- Handle of a quarter-turn valve. Datum: the stem's axis and the lever's seat on the stem, 40 mm above the pipe's axis.
- Stem: 10 mm across with flats 6 mm apart, and an M10 nut on top.
- Two lugs on the valve's neck, which is 20 mm across, end the 90° travel. They lie 9.5 to 13 mm below the seat, reach 14.5 mm from the axis, and face a stop 6.5 mm wide opposite the grip.
- Pipe clamps reach up to 5 mm below the seat. Fingers need 25 mm above them.
- A folded lock slider, 13.5 mm long, needs a straight incline with about 16 mm of travel. It frees the valve after 7 mm, and a padlock with a 6 mm shackle must block it before that.
- A soft sleeve, about 90 mm long and 1.5 mm thick, must not pull off the grip.
- Pull up to 90 N at 100 mm. Reach at most 145 mm.
- 5,000 a year.

One strip can be handle, stop and slider track, so I blank, pierce and bend it from quarter-hard 304, 2.5 mm thick. The blank is 20 mm wide, and 21 mm over the barbs, so the stock must be wider still. Bends are 2.5 mm inside, one thickness.

The strip climbs 24 mm at 50°. With the sleeve on, its underside is 27.5 mm above the clamps. The incline is 31 mm long, and its bends keep the slider captive. An 8 mm hole, 20 mm up the incline, takes the padlock.

The stem hole has flats 6.1 mm apart. Across it, 9 N·m bends the strip at about 55 MPa.

At the heel, a tab 6.5 mm wide turns down 14.5 mm and passes the full height of the lugs. It is the weak place: of the brief's 9 N·m, about 2 turn the valve, and the other 7 put about 530 N on the tab at a stop. A heel as narrow as the tab would twist to yield at about 280 N. So the strip stays 20 mm wide round the heel's bend to 7 mm below the seat, and is down to 6.5 mm at 8 mm, 1.5 mm above the lugs. 530 N twists this heel at about 160 MPa, and it yields near 300; the tab itself bends at about 100 MPa. The lugs must bear the same 530 N, so I ask the neck's designer to make them 5 mm wide, growing away from the tab. It then bends them at about 185 MPa, and cast 304 yields at about 205.

The grip ends in a blunt point at 126.6 mm. Two pairs of 0.5 mm barbs hold the sleeve.

CAD program (CadQuery, mm):

```python
"""Lever."""

from math import cos, radians, sin, tan
import cadquery as cq

STEM_D = 10
STEM_FLATS = 6
LEVER_W, LEVER_T, LEVER_BEND = 20, 2.5, 2.5
LEVER_H, LEVER_RISE, LEVER_REACH = 40, 24, 127
KNEE, SLOPE = 13.5, 50
HEEL_H, HEEL_R = 33, 1  # the strip stays wide down to here, clear above the lugs
TAB_W, TAB_X, TAB_H = 6.5, 12, 25.5  # the valve turns with about 2 N m, and the tab bears 7 N m beyond that
PADLOCK_D, PADLOCK_AT = 8, 20  # a shackle of 4.7 mm or more leaves the slider 4.6 of lift at most
KEY_PLAY = 0.1
TIP_ANGLE, TIP_R = 23, 5
BARBS_AT, BARB_L, BARB = (50, 62), 5, 0.5  # key the sleeve
SLOPE_PLANE = cq.Plane(
    origin=(KNEE, 0, 0),
    xDir=(cos(radians(SLOPE)), 0, sin(radians(SLOPE))),
    normal=(-sin(radians(SLOPE)), 0, cos(radians(SLOPE))),
)

# bent strip, seen from the side
top = KNEE + LEVER_RISE / tan(radians(SLOPE))
miter = LEVER_T * tan(radians(SLOPE / 2))
under = [(-TAB_X, 0), (KNEE, 0), (top, LEVER_RISE)]
over = [(-TAB_X - LEVER_T, LEVER_T), (KNEE - miter, LEVER_T), (top - miter, LEVER_RISE + LEVER_T)]
lever = (
    cq.Workplane("XZ")
    .polyline([
        (-TAB_X, TAB_H - LEVER_H), *under,
        (LEVER_REACH + 1, LEVER_RISE), (LEVER_REACH + 1, LEVER_RISE + LEVER_T),
        *over[::-1], (-TAB_X - LEVER_T, TAB_H - LEVER_H),
    ])
    .close()
    .extrude(LEVER_W, both=True)
)
inside = [under[0], over[1], under[2]]
outside = [over[0], under[1], over[2]]
for corners, radius in ((inside, LEVER_BEND), (outside, LEVER_BEND + LEVER_T)):
    for x, z in corners:
        lever = lever.edges(cq.selectors.NearestToPointSelector((x, 0, z))).fillet(radius)

# the lever's plan, from the heel to its blunt point
side = LEVER_W / 2
shoulder = LEVER_REACH - side * tan(radians(TIP_ANGLE))
half = [(-2 * TAB_X, side)]
for x in BARBS_AT:
    half += [(x, side), (x, side + BARB), (x + BARB_L, side)]
half.append((shoulder, side))
plan = (
    cq.Workplane("XY")
    .polyline([(x, -y) for x, y in half] + [(LEVER_REACH, 0)] + half[::-1])
    .close()
    .extrude(LEVER_H, both=True)
    .edges("|Z")
    .filter(lambda e: e.Center().x > shoulder - 1)
    .fillet(TIP_R)
)
lever = lever.intersect(plan)

# below the heel's bend, only the tab goes down past the lugs
aside = (TAB_W + LEVER_W) / 2
beside_tab = (
    cq.Workplane("YZ", origin=(-2 * TAB_X, 0, HEEL_H - LEVER_H))
    .pushPoints([(-aside, -LEVER_W / 2), (aside, -LEVER_W / 2)])
    .rect(LEVER_W, LEVER_W)
    .extrude(2 * TAB_X)
    .edges("|X")
    .fillet(HEEL_R)
)
lever = lever.cut(beside_tab)

# keyed on the stem's flats
key = (
    cq.Workplane("XY")
    .circle((STEM_D + KEY_PLAY) / 2)
    .extrude(LEVER_T)
    .intersect(cq.Workplane("XY").rect(2 * STEM_D, STEM_FLATS + KEY_PLAY).extrude(LEVER_T))
)
padlock = cq.Workplane(SLOPE_PLANE).center(PADLOCK_AT, 0).circle(PADLOCK_D / 2).extrude(LEVER_T)

result = lever.cut(key).cut(padlock)
```
